Two of these carry the crossbar of a snow pusher's adjustable handle, and slide in fixed legs to set its height. Measure everything from the crossbar's axis, down the tube.

- Crossbar: 25 mm round tube, lying across the top and welded on.
- Fixed leg: a square bore of 26 mm. Its mouth lies between 358 and 495 mm down, depending on the setting, and 100 mm must stay inside at the longest.
- Clamp: an M8 bolt tip presses on the outer side wall, 47 mm inside the mouth, with 1.25 kN normally and 1.9 kN from a strong hand. It must not dent the tube.
- A 25 mm square brace joins the pair 346 mm down.
- Bending at the mouth, longest setting: 62 N·m.
- Used wet, down to −30 °C.
- Quantity: 40,000 a year.

A plain tube with no holes along its length slides and clamps at any height. Stock 25 mm square S355 leaves 1 mm of play in the bore. The wall is 1.5 mm: bending gives 62,000 / 970 = 64 MPa, so strength alone would allow less, but the bolt's tip presses on a flat wall. Denting is estimated to start above about 2.5 kN, which is still to be tested.

The lower end is 595 mm from the crossbar's axis. With the mouth at 495 mm, exactly 100 mm is left inside. Nothing on a plain tube would stop or show that limit: the clamp still grips with little more than 47 mm inside, up to 53 mm too few. So a line is milled across the front wall and another across the rear wall, 2 mm wide and 0.3 mm deep so that they show through the powder coat, with their lower edges 495 mm from the crossbar's axis; the handle is at its longest when the whole line shows above the leg's mouth. The lines show the limit but don't stop the tube there. With one on each of these walls, the tube fits either side and either way round, and the clamp's bolt never presses on a line. The tube bends most just there, and 1.2 mm of wall is left under each line, so the 64 MPa becomes 64 × 1.5 / 1.2 = 80 MPa, still far below the 355 MPa at which the steel yields.

At the top the tube stops 7 mm short of the crossbar's axis, and a 12.5 mm radius saddle is milled across it. The crossbar beds 5.5 mm deep in the side walls, which locates it for welding and gives a close joint. Sawing and milling make the part; it is powder coated with the finished frame.

The model, in CadQuery:

```python
"""Upper tube."""

import cadquery as cq

LOWER_TOP = 565
UPPER = 25
BAR_AT = 1000
SADDLE = 7
BAR_D = 25
UPPER_WALL = 1.5
OVERLAP = 160
LEAST_OVERLAP = 100
LINE_W = 2
LINE_DEPTH = 0.3
UPPER_L = BAR_AT - LOWER_TOP + OVERLAP


def square_tube(size, wall, start, end):
    plane = cq.Workplane("XY", origin=(0, 0, start))
    outer = plane.rect(size, size).extrude(end - start).edges("|Z").fillet(2 * wall)
    inner = (
        plane.rect(size - 2 * wall, size - 2 * wall)
        .extrude(end - start)
        .edges("|Z")
        .fillet(wall)
    )
    return outer.cut(inner)


bar = cq.Workplane("YZ").circle(BAR_D / 2).extrude(UPPER, both=True)

# Limit lines across the front and rear walls; below them the least overlap is left
lines = (
    cq.Workplane("XY", origin=(0, 0, LEAST_OVERLAP - UPPER_L))
    .pushPoints([(0, -UPPER / 2), (0, UPPER / 2)])
    .rect(UPPER, 2 * LINE_DEPTH)
    .extrude(LINE_W)
)

result = square_tube(UPPER, UPPER_WALL, -UPPER_L, -SADDLE).cut(bar).cut(lines)
```
